A code camera has to look straight up through a 50 mm round opening in a turning plate, and this part carries it on the lift frame behind the plate's bearing; 1,000 a year. Taking the camera's axis and the frame's top face as datum, the frame ends 29 mm in front of the axis, has two M4 threads 30 mm apart and 38 mm in front of it, and a cover wall stands 46.5 mm in front; the plate's underside passes 24 mm above the frame. The camera is 50 x 50 x 30 mm, weighs 130 g, has a 32 mm ring of lamps and M3 threads on a 40 mm square in its upper face, and should sit as near the opening as is safe.

The nearer the camera stands to the opening, the less of its view the edge cuts off. So the bracket steps up: a foot on the frame, a short wall at the frame's edge, and a shelf 14 above the frame, from which the camera hangs with its face against the underside. That face is then 10 below the plate.

The shelf's top is 8 below the plate, and the M3 button heads still leave 6. A 36 hole clears the 32 ring of lamps.

The load is only 130 g, so 2 mm DC01, laser-cut and folded twice, is stiff enough at 50 wide. The foot is 17 deep and stays 1.5 off the cover wall. Corners are rounded to 5, and black powder coat keeps stray reflections down.

The part in build123d (millimetres):

```python
"""Rack reader bracket. The origin lies on the axis on which the plate turns, level with the frame's top face; the camera's axis is at x = 20, y = 234, and the front is toward -y."""

from build123d import *

SIDES = (1, -1)  # left, right


def grid(across, along, at=(0, 0)):
    return [(at[0] + i * across / 2, at[1] + j * along / 2) for j in SIDES for i in SIDES]


CLEAR = {3: 3.4, 4: 4.5, 5: 5.5, 6: 6.6, 8: 9}  # ISO 273
SKIRT_R = 187.5
SHEET = 2
READER, READER_SCREWS, READER_EYE = (50, 50, 30), grid(40, 40), 36
RACK_READER_AT, RACK_RISE, RACK_WEB = (20, 234), 14, 204
RACK_SCREWS = [(RACK_READER_AT[0] + dx, 196) for dx in (-15, 15)]


def oblong(size, plane=Plane.XY, radius=3, inset=0, at=(0, 0)):
    with BuildSketch(plane) as sketch:
        with Locations(at):
            RectangleRounded(size[0] - 2 * inset, size[1] - 2 * inset, radius - inset)
    return sketch.sketch


def discs(points, d, plane=Plane.XY):
    with BuildSketch(plane) as sketch:
        with Locations(*points):
            Circle(d / 2)
    return sketch.sketch


def folded(line, plane):
    """The section of a bent sheet, with inside radii of one thickness."""
    points = [Vector(p) for p in line]
    ways = [(b - a).normalized() for a, b in zip(points, points[1:])]
    lefts = [Vector(-way.Y, way.X) * SHEET for way in ways]
    other = [points[0] + lefts[0], *[p + u + v for p, u, v in zip(points[1:], lefts, lefts[1:])], points[-1] + lefts[-1]]
    with BuildSketch(plane) as sketch:
        Polygon(*[(p.X, p.Y) for p in points + other[::-1]], align=None)
        for k, (u, v) in enumerate(zip(ways, ways[1:]), 1):
            inner, outer = (other[k], points[k]) if u.cross(v).Z > 0 else (points[k], other[k])
            fillet(sketch.vertices().sort_by_distance(inner)[0], SHEET)
            fillet(sketch.vertices().sort_by_distance(outer)[0], 2 * SHEET)
    return sketch.sketch


RACK_FOLD = [(SKIRT_R + 1.5, 0), (RACK_WEB + SHEET, 0), (RACK_WEB + SHEET, RACK_RISE), (RACK_READER_AT[1] + READER[1] / 2, RACK_RISE)]

(x, y), start, end = RACK_READER_AT, RACK_FOLD[0][0], RACK_FOLD[-1][0]
with BuildPart() as body:
    extrude(folded(RACK_FOLD, Plane.YZ.offset(x)), amount=READER[0] / 2, both=True)
    extrude(oblong((READER[0], end - start), radius=5, at=(x, (start + end) / 2)), amount=2 * RACK_RISE, mode=Mode.INTERSECT)
    for places, d in ((RACK_SCREWS, CLEAR[4]), ([(x + u, y + v) for u, v in READER_SCREWS], CLEAR[3]), ([RACK_READER_AT], READER_EYE)):
        extrude(discs(places, d), amount=2 * RACK_RISE, mode=Mode.SUBTRACT)

result = body.part
```
